A servomotor drives a toothed belt inside a flat case, and this piece holds the motor and lets the belt be tightened. Datum: the motor's axis and the case's outer face; x points away from the driven pulley.

- Motor: 90 mm square, 80 mm spigot, four M6 screws on a 100 mm circle at 45°. Its flange's mounting face must lie flush with the case's face.
- The case has a recess 120.2 mm wide and 10 mm deep, from x = −54.3 to 54.7. A step 3.1 mm deep runs on to x = −64.3. Both have corners of 8.5 mm radius.
- M6 threads in the recess's floor at (±38, ±52).
- Two M5 screws come through the case's end wall along x, at y = ±26, 5 mm below the face. They reach in to x = 40.7.
- Adjustment ±3 mm. The belt pulls 600 N at rest and about 860 N at peak.
- No dust may enter at the inner end.
- 72 needed yearly.

To lie flush, the plate fills the recess's 10 mm depth. It is 120 mm wide, so the recess guides it, and 100 mm long, which leaves more than 4 mm free at each end for the 3 mm of adjustment. I mill it from aluminium plate.

Four slots let M6 screws clamp it at any setting. At y = ±52 a 12 mm washer clears the 90 mm motor by 1 mm, so the screws can be reached with the motor in place. The two end screws pull in M5 threads in the plate's edge. They draw it outward evenly, and the fitter need not lever on the motor.

Moving it opens a gap at the inner end. A lip 3 mm thick and 10 mm long lies in the step and still overlaps it by 2.7 mm at full adjustment. The lip alone does not keep out fine dust: it lies 0.1 mm above the step's floor, and the plate has 0.2 mm of play across the recess. So before the plate goes in, the fitter coats the step and the plate's two long edges with a non-setting sealant, which fills these slits and still lets the plate slide. What is squeezed out inside the case is wiped off before the belt goes on, and the coat is renewed whenever the plate has been lifted out.

The motor's spigot sits in an 80 mm bore, and its four screws go into threads through the plate.

The part in build123d (millimetres):

```python
"""Motor plate. Its inner face lies at z = 0 and the case's outer face at z = 10; x and y start from the motor's axis."""

from build123d import *

EDGE = 0.5  # lead-in chamfer
METRIC = {3: (0.5, 2.5, 3.4, 6.5, 5.5, 2.5), 4: (0.7, 3.3, 4.5, 8, 7, 3), 5: (0.8, 4.2, 5.5, 10, 8.5, 4), 6: (1, 5, 6.6, 11, 10, 5), 8: (1.25, 6.8, 9, 14, 13, 6), 10: (1.5, 8.5, 11, 17, 16, 8), 12: (1.75, 10.2, 13.5, 20, 18, 10)}
PITCH, CORE, CLEAR, CBORE, HEAD, HEX = ({d: row[k] for d, row in METRIC.items()} for k in range(6))
RUNOUT = 3  # pitches of drilled hole below a blind thread
SLIDE_L, SLIDE_W, SLIDE_T, SLIDE_R, SLIDE_TRAVEL = 100, 120, 10, 9, 6  # the motor plate lies flush, which puts the belt over the motor's shaft
SLIDE_LIP = 10
SLIDE_LIP_T = 3  # fitted with non-setting sealant in its step and along the plate's long edges, against dust
SLIDE_SCREWS = [(x, y) for x in (-38, 38) for y in (-52, 52)]
JACK_YS, JACK_TAP = (-26, 26), 13  # two M5 screws draw the plate out, to 300 N in each strand of the belt
MOTOR_SPIGOT = 80
MOTOR_PCD = 100


def tapped(d, depth, drilled=None):
    """A thread of that depth, in a hole that is drilled deeper."""
    CounterBoreHole(CORE[d] / 2, d / 2, depth, drilled or depth + RUNOUT * PITCH[d])


def turned(x, y, angle):
    v = Vector(x, y).rotate(Axis.Z, angle)
    return v.X, v.Y


def circle_of(diameter, count, start=0):
    return [turned(diameter / 2, 0, start + 360 * k / count) for k in range(count)]


MOTOR_HOLES = circle_of(MOTOR_PCD, 4, 45)
SLIDE_JACK_AT = [Pos(SLIDE_L / 2, y, SLIDE_T / 2) * Rot(0, 90, 0) for y in JACK_YS]


def slide_outline(lip=0):
    with BuildSketch() as outline, Locations((-lip / 2, 0)):
        RectangleRounded(SLIDE_L + lip, SLIDE_W, SLIDE_R)
    return outline.sketch


with BuildPart() as plate:
    extrude(slide_outline(), SLIDE_T)
    extrude(slide_outline(SLIDE_LIP).moved(Pos(0, 0, SLIDE_T)), -SLIDE_LIP_T)
    with BuildSketch(), Locations(*SLIDE_SCREWS):  # sliding the plate tightens the belt
        SlotCenterToCenter(SLIDE_TRAVEL, CLEAR[6])
    extrude(amount=SLIDE_T, mode=Mode.SUBTRACT)
    with Locations((0, 0, SLIDE_T)):
        CounterSinkHole(MOTOR_SPIGOT / 2, MOTOR_SPIGOT / 2 + EDGE, counter_sink_angle=90)
    with Locations(*MOTOR_HOLES):
        Hole(6 / 2)
    with Locations(*SLIDE_JACK_AT):
        tapped(5, JACK_TAP)

result = plate.part
```
